Background: a servo motor's rotor runs in two bearings. The rear one and the encoder behind it need a common support.

Requirements, measured from the frame's rear end face:

- Frame bore 52.5 JS7, with 2 mm of depth for centring.
- Bearing 10 × 26 × 8 mm, starting 4.5 mm ahead of the face. Its outer ring must slide, pushed forward by a 40 N wave washer that works at 1 mm height.
- Encoder base: a disc 47.96 mm across, seated 7.5 mm behind the face and centred on the bearing. Two M3 screws at radius 19.5 mm, at 0 and 180°, reach 5 mm past that seat.
- A rotating hub, 12 mm across, starts 5.5 mm behind the face.
- Encoder cover: seats at 10.5 mm on four M2.5 screws at (±14, ±25) mm.
- Four M3 tie bolts at (±26.2, ±15) mm, heads below the cover's seat.
- Motor flange, at the frame's front: its four M5 screws, at (±24.7, ±24.7) mm with 8.5 mm heads, go in from behind, so they and their key must pass the bracket's corners.
- Outline within 62 mm square; indoor use; 4,000 a year.

The encoder reads true only if its seat is centred on the bearing, so that is where the accuracy goes. The body is die-cast in A380. Frame register and bearing seat are then turned in one chucking. The encoder recess opens to the other side, so it is bored in a second, with the part centred on an expanding mandrel in the finished bearing seat.

The bearing seat is 26.02 mm, a sliding fit, and 1 mm deeper than the bearing for the wave washer. A 16 mm hole behind it clears the rotating hub.

Only 3 mm of floor lies between the front hollow and the encoder's seat, too little for screws that reach 5 mm. Two cast lugs on the front side bring the thread length to 7 mm.

The encoder base drops into a recess 48 mm across and 3 mm deep. The tie bolts have wells 5.8 mm across and 5 mm deep, which sink their 3 mm heads below the cover's seat. Threads for the cover are 6 mm deep.

The part in CadQuery (millimetres):

```python
"""Rear bracket. z = 0 is the frame's rear end face, and z runs to the rear.
Names that end in _AT or _END are stations along the motor's axis, where that face lies at 149.5."""

import cadquery as cq
from math import cos, dist, radians, sin, tan

BEARING_SLIP = 0.02
STOCK = 0.6
PITCH = {2: 0.4, 2.5: 0.45, 3: 0.5, 4: 0.7, 5: 0.8, 6: 1}
CLEAR = {2: 2.2, 2.5: 2.9, 3: 3.4, 4: 4.5, 5: 5.5}
TAIL_BRG = (10, 26, 8)
TAIL_BRG_AT = 145
TAIL_BRG_END = TAIL_BRG_AT + TAIL_BRG[2]
MOTOR = 60
MOTOR_FLAT = 38
MOTOR_WAIST = 60.4
FRAME_END = 149.5
BRACKET_END = 160
FRAME_BORE = 52.5
REGISTER_L = 2
TIE_SPAN = (52.4, 30)
TIE_HEAD_AT = 155
TIE_WELL = 5.8
WAVE_GAP = 1
LUG_R, LUG_AT, BASE_SCREW_ANGLES = 19.5, 150, (0, 180)
BASE_D = 48
BASE_BORE = 16
BASE_AT = 157
COVER_SPAN = (28, 50)
COVER_HOLE = (2.5, 6, 7.5)


def stepped(start, rows, edge=0.4, inside=False, origin=None):
    """A stepped shaft or bore from the station start; rows are (diameter, end station). Every open edge gets a lead-in chamfer."""
    origin, way, points = start if origin is None else origin, -1 if inside else 1, []
    for k, (d, end) in enumerate(rows):
        for z, other, inward in ((start, k - 1, 1), (end, k + 1, -1)):
            rise = way * (d - rows[other][0]) / 2 if 0 <= other < len(rows) else edge + 1
            c = rise if rise < 0.55 else min(edge, rise - 0.45, end - start - 0.5)
            points += [(d - 2 * way * c, z - origin), (d, z + inward * c - origin)][::inward] if c > 0 else [(d, z - origin)]
        start = end
    return [p for p, q in zip(points, [(0, 0)] + points) if dist(p, q) > 1e-6]


BRACKET_REGISTER = stepped(FRAME_END - REGISTER_L, [(FRAME_BORE, FRAME_END), (76, BRACKET_END)], origin=FRAME_END)[:3] + [(76, 0)]
BRACKET_BORE = stepped(TAIL_BRG_AT, [(TAIL_BRG[1] + BEARING_SLIP, TAIL_BRG_END + WAVE_GAP), (BASE_BORE, BASE_AT + 1.5)], inside=True, origin=FRAME_END)[:-1]
BRACKET_RECESS = [(BASE_BORE - 1, BASE_AT - FRAME_END)] + stepped(LUG_AT, [(BASE_BORE, BASE_AT), (BASE_D, BRACKET_END)], inside=True, origin=FRAME_END)[4:]


def polar(r, angles):
    return [(r * cos(radians(a)), r * sin(radians(a))) for a in angles]


def grid(span):
    return [(sx * span[0] / 2, sy * span[1] / 2) for sx, sy in ((1, 1), (-1, 1), (-1, -1), (1, -1))]


TIE_XY, COVER_XY = grid(TIE_SPAN), grid(COVER_SPAN)
BASE_XY = polar(LUG_R, BASE_SCREW_ANGLES)


def level(z):
    return cq.Workplane("XY", origin=(0, 0, z))


def half_section(outside, inside=None, radius=0):
    """What lies between two turned outlines, or between one and the axis; radius rounds the corners along the first."""
    inside = inside or [(0, outside[0][1]), (0, outside[-1][1])]
    points = [(d / 2, z) for d, z in outside + inside[::-1]]
    s = cq.Sketch().polygon(points + points[:1])
    if radius:
        s = s.vertices().filter(lambda v: any(abs(v.X - d / 2) + abs(v.Y - z) < 1e-6 for d, z in outside[1:-1])).fillet(radius)
    return s


def turned(section):
    """A half section revolved about the motor's axis."""
    return cq.Workplane("XZ").placeSketch(section).revolve(360, (0, 0, 0), (0, 1, 0))


def beyond(outline, z):
    """The stock that lies outside a turned spigot and its shoulder, as far as z."""
    return half_section(outline, [(outline[0][0], z), (outline[-1][0], z)])


def tapped_hole(d, tapped, drilled, mouth=0):
    """A blind thread down from z = 0, with its drill's point; mouth is its chamfer."""
    core, top = d - PITCH[d], [(d / 2, -mouth), (d / 2 + mouth, 0)] if mouth else [(d / 2, 0)]
    return (
        cq.Workplane("XZ")
        .polyline([(0, 0), (0, -drilled - 0.3 * core), (core / 2, -drilled), (core / 2, -tapped), (d / 2, -tapped), *top])
        .close()
        .revolve(360, (0, 0, 0), (0, 1, 0))
    )


def motor_section():
    """Four flats on a round body; the corners are relieved for the flange screws and their key."""
    return (
        cq.Sketch()
        .circle(MOTOR_WAIST / 2)
        .rect(MOTOR, MOTOR, mode="i")
        .rect(MOTOR, MOTOR_FLAT)
        .rect(MOTOR_FLAT, MOTOR)
        .clean()
        .vertices()
        .fillet(1.2)
    )


def bracket_casting():
    end, floor, recess = BRACKET_END - FRAME_END + STOCK, TAIL_BRG_END + WAVE_GAP - FRAME_END, BASE_AT - FRAME_END + STOCK
    hub = TAIL_BRG_AT - FRAME_END
    p = level(-STOCK).placeSketch(motor_section()).extrude(end + STOCK, taper=1.5)
    p = p.union(turned(half_section([(FRAME_BORE + 1, -REGISTER_L), (FRAME_BORE + 1.3, 0)])))
    # Bearing hub, screw lugs and encoder recess
    p = p.cut(turned(half_section([(49.4, -REGISTER_L), (48.6, floor), (20, floor)], radius=1)))
    p = p.union(turned(half_section([(31, hub), (32, floor)])))
    lug_l = floor - (LUG_AT - FRAME_END)
    draft = 2 * lug_l * tan(radians(4))
    lug = (
        level(floor - lug_l)
        .center(LUG_R + 0.5, 0)
        .rect(11 - draft, 7.5 - draft)
        .workplane(offset=lug_l)
        .rect(11, 7.5)
        .loft()
    )
    for angle in BASE_SCREW_ANGLES:
        p = p.union(lug.rotate((0, 0, 0), (0, 0, 1), angle))
    p = p.cut(turned(half_section([(TAIL_BRG[1] - 0.8, hub), (TAIL_BRG[1] - 1.6, floor - STOCK), (15, floor - STOCK), (14.5, recess)], radius=0.8)))
    return p.cut(turned(half_section([(10, recess), (BASE_D - 1.4, recess), (BASE_D - 1, end)], radius=0.8)))


end = BRACKET_END - FRAME_END
p = bracket_casting().copyWorkplane(level(end)).split(keepBottom=True)
for section in (beyond(BRACKET_REGISTER, -4), half_section(BRACKET_BORE), half_section(BRACKET_RECESS)):
    p = p.cut(turned(section))
p = p.copyWorkplane(level(end)).pushPoints(TIE_XY).cboreHole(CLEAR[3], TIE_WELL, BRACKET_END - TIE_HEAD_AT)
for x, y in COVER_XY:
    p = p.cut(tapped_hole(*COVER_HOLE).translate((x, y, end)))
p = p.copyWorkplane(level(end)).pushPoints(BASE_XY).hole(3)

result = p
```
